A small worm gearmotor stands on a 6 mm steel shelf, and its shaft hangs down through a 33 mm hole to a rack pinion. The pinion pushes sideways with up to 1 kN at 75 mm below the shelf's underside, and its hub starts at 51 mm. The gearbox holds the shaft about 35 mm above that underside. Support the shaft nearer the pinion, where it is 20 mm thick. Four M5 screws on a 60 mm circle pass from below through the shelf into the gearbox. The support must not fight the gearbox's own bearings. Eight a year.

Without help the gearbox would take a load 110 mm from its middle. I put a 6004 bearing at 35 mm below the shelf. It carries 1 kN x 110 / 70 = 1.6 kN.

A flanged sleeve holds it: flange 72 x 6, body 50 mm across, 47 mm long, which stops 4 mm short of the pinion. The 42.02 mm seat lies between a shoulder and a circlip groove. The ring fits the seat with slight play and can shift a little endwise, so it adds no thrust to the gearbox. The flange has no spigot; its 5.5 mm holes let the bearing centre the sleeve before the screws are tightened.

Bending at the flange is about 5 N/mm², so 6061 is ample. Turning it in one chucking keeps seat and flange square.

CAD program (build123d, mm):

```python
"""Head quill. z = 0 is the flange's face against the shelf's underside; z points down, to the pinion."""

import math
from types import SimpleNamespace as Sizes
from build123d import *

CLEAR = {3: 3.4, 4: 4.5, 5: 5.5, 6: 6.6, 8: 9, 10: 11, 12: 12.5, 16: 17.5}  # clearance holes
LEAD_IN = 0.5


def bolt_circle(centre, d, count=4, start=45):
    turns = [math.radians(start + 360 * k / count) for k in range(count)]
    return [(centre[0] + d / 2 * math.cos(a), centre[1] + d / 2 * math.sin(a)) for a in turns]


BOX_30 = Sizes(a=30, r=38, half=29, bore=14, hub=25, pcd=60, screw=5, worm=16, journal=10, reach=55, flange=80, motor=110, body=175, cowl=100, box=64)
BEARING = Sizes(bore=12, d=28, seat=27.98, w=8, inner=17.1, shoulder=24)  # 6001, only the default of bearing_seat; this part has none
QUILL = Sizes(flange=72, t=6, d=50, long=47)  # carries a bearing beside the head's pinion
HEAD_BEARING = Sizes(bore=20, d=42, seat=42.02, w=12, inner=27, shoulder=37, sunk=6)  # 6004, tight on the shaft; it floats in an H7 seat between shoulder and circlip
CIRCLIP = Sizes(t=1.75, groove=44.5, slot=1.85, edge=4, b=4.1, lug=5.9, hole=2.5, gap=7.1)  # DIN 472, 42 x 1.75
Z = Vector(0, 0, 1)
UP, DOWN = (Align.CENTER, Align.CENTER, Align.MIN), (Align.CENTER, Align.CENTER, Align.MAX)
CUT = Mode.SUBTRACT


def frame(origin, x_dir=None, z_dir=Z):
    return Location(Plane(origin=origin, x_dir=x_dir, z_dir=z_dir))


def boss(d, start, end, at=(0, 0, 0), way=Z, mode=Mode.ADD):
    """A round from start to end along way."""
    with Locations(frame(Vector(at) + way * min(start, end), None, way)):
        Cylinder(d / 2, abs(end - start), align=UP, mode=mode)


def holes(points, d, depth, out=Z, sink=0):
    """Holes into the face that looks along out; sink: the diameter of a 90 degree countersink."""
    with Locations(*[frame(p, None, out) for p in points]):
        Cylinder(d / 2, depth, align=DOWN, mode=CUT)
        if sink:
            Cone(0, sink / 2, sink / 2, align=DOWN, mode=CUT)


def at_z(points, z):
    return [(x, y, z) for x, y in points]


def outline(points, mode=Mode.ADD):
    turning = sum(a[0] * b[1] - b[0] * a[1] for a, b in zip(points, points[1:] + points[:1]))
    Polygon(*(points if turning > 0 else points[::-1]), align=None, mode=mode)


def half_section(points):
    """The section of a turned piece: radius, height."""
    with BuildSketch(Plane.XZ) as section:
        outline(points)
    return section.sketch


def bearing_seat(face, way, b=BEARING, sunk=0):
    """A ball bearing's seat with its lead-in, as points of a section from the face inward."""
    floor = face + way * (b.w + sunk)
    return [(b.seat / 2 + LEAD_IN, face), (b.seat / 2, face + way * LEAD_IN), (b.seat / 2, floor), (b.shoulder / 2, floor)]


s = QUILL
with BuildPart() as quill:
    outside = [(HEAD_BEARING.shoulder / 2, 0), (s.flange / 2, 0), (s.flange / 2, s.t), (s.d / 2, s.t), (s.d / 2, s.long)]
    revolve(half_section(outside + bearing_seat(s.long, -1, HEAD_BEARING, HEAD_BEARING.sunk)), Axis.Z)
    boss(CIRCLIP.groove, s.long - CIRCLIP.edge, s.long - CIRCLIP.edge - CIRCLIP.slot, mode=CUT)
    holes(at_z(bolt_circle((0, 0), BOX_30.pcd), s.t), CLEAR[BOX_30.screw], s.t)

result = quill.part
```
